- Job: the first gear on the motor shaft in the wheel and side-brush drives of a small robot vacuum cleaner.
- Datum: the motor's mounting face; heights run along the shaft.
- Shaft: 2.0 mm, knurled, ending at 7.0 mm. The gear case's wall fills the first 2.0 mm.
- Mating gear: nylon, 48 teeth, module 0.5, 20 degrees, profile shift -0.35, at 15 mm centre distance. Its teeth lie from 3.2 to 6.7 mm, and it can float 0.2 mm either way.
- Next gear, in the side-brush drive only: its rim reaches 1.0 mm in over this gear's teeth, from 7.4 mm up, and it too can float 0.2 mm either way.
- Load: up to 6 mN m, in both directions; up to 7,200 rpm.
- Surroundings: a closed, greased case.
- Needed: 240,000 a year.

The centre distance asks for 2 x 15/0.5 = 60 teeth in all, so 12 are left for this gear. Twelve plain teeth would be undercut. A shift of +0.35 cures that, since about 0.30 is enough, and it balances the mating gear's -0.35 so the centres stay at 15 mm. Each tooth is 0.05 mm thin for backlash.

I mould it in acetal, which runs well against nylon. At the 3 mm pitch radius the load is only 6/3 = 2 N.

The teeth run from 2.3 to 7.0 mm. That clears the wall by 0.3 mm and covers the mating gear wherever it floats. In the brush drive at least 7.4 - 0.2 - 7.0 = 0.2 mm is left under the next gear, so this one must not stand out past the shaft's end. The bore is 1.96 mm, so the knurl bites, and 1.57 mm of plastic remains between bore and tooth root. A lead-in at the motor end starts the gear straight on the shaft.

The model, in FreeCAD:

```python
"""Pinion."""

import math
import FreeCAD as App
import Part
from FreeCAD import Vector

LEAD_IN = 0.3
PIN_PRESS = 0.02
FINE = 0.5
PINION = 12
SHIFT = 0.35
BACKLASH = 0.05
GEAR_PIN = 2
PINION_AT = (2.3, 7)


def polar(r, bearing, z=0):
    return Vector(r * math.cos(math.radians(bearing)), r * math.sin(math.radians(bearing)), z)


def bore(d, mouth, end):
    """A round hole with a lead-in at its mouth."""
    way = math.copysign(1, end - mouth)
    side = [(0, mouth), (d / 2 + LEAD_IN, mouth), (d / 2, mouth + way * LEAD_IN), (d / 2, end), (0, end), (0, mouth)]
    profile = Part.Face(Part.makePolygon([Vector(r, 0, z) for r, z in side]))
    return profile.revolve(Vector(0, 0, 0), Vector(0, 0, 1), 360)


def teeth(module, count, shift, z):
    """Involute teeth of 20 degrees; one of them points along +x."""
    angle, pitch = math.radians(20), module * count / 2
    base, root, tip = pitch * math.cos(angle), pitch - module * (1.25 - shift), pitch + module * (1 + shift)
    middle = 0.6 * base + 0.4 * tip

    def involute(r):
        a = math.acos(min(base / r, 1))
        return math.tan(a) - a

    def half(r):
        thickness = module * (math.pi / 2 + 2 * shift * math.tan(angle)) - BACKLASH
        return math.degrees(thickness / (2 * pitch) + involute(pitch) - involute(r))

    def at(r, side, n):
        return polar(r, 360 * n / count + side * half(r), z)

    edges = []
    for k in range(count):
        edges += [
            Part.LineSegment(at(root, -1, k), at(base, -1, k)).toShape(),
            Part.Arc(at(base, -1, k), at(middle, -1, k), at(tip, -1, k)).toShape(),
            Part.LineSegment(at(tip, -1, k), at(tip, 1, k)).toShape(),
            Part.Arc(at(tip, 1, k), at(middle, 1, k), at(base, 1, k)).toShape(),
            Part.LineSegment(at(base, 1, k), at(root, 1, k)).toShape(),
            Part.LineSegment(at(root, 1, k), at(root, -1, (k + 1) % count)).toShape(),
        ]
    return Part.Face(Part.Wire(edges))


pinion = teeth(FINE, PINION, SHIFT, PINION_AT[0]).extrude(Vector(0, 0, PINION_AT[1] - PINION_AT[0]))
pinion = pinion.cut(bore(GEAR_PIN - 2 * PIN_PRESS, *PINION_AT))

result = pinion
Part.show(result)
```
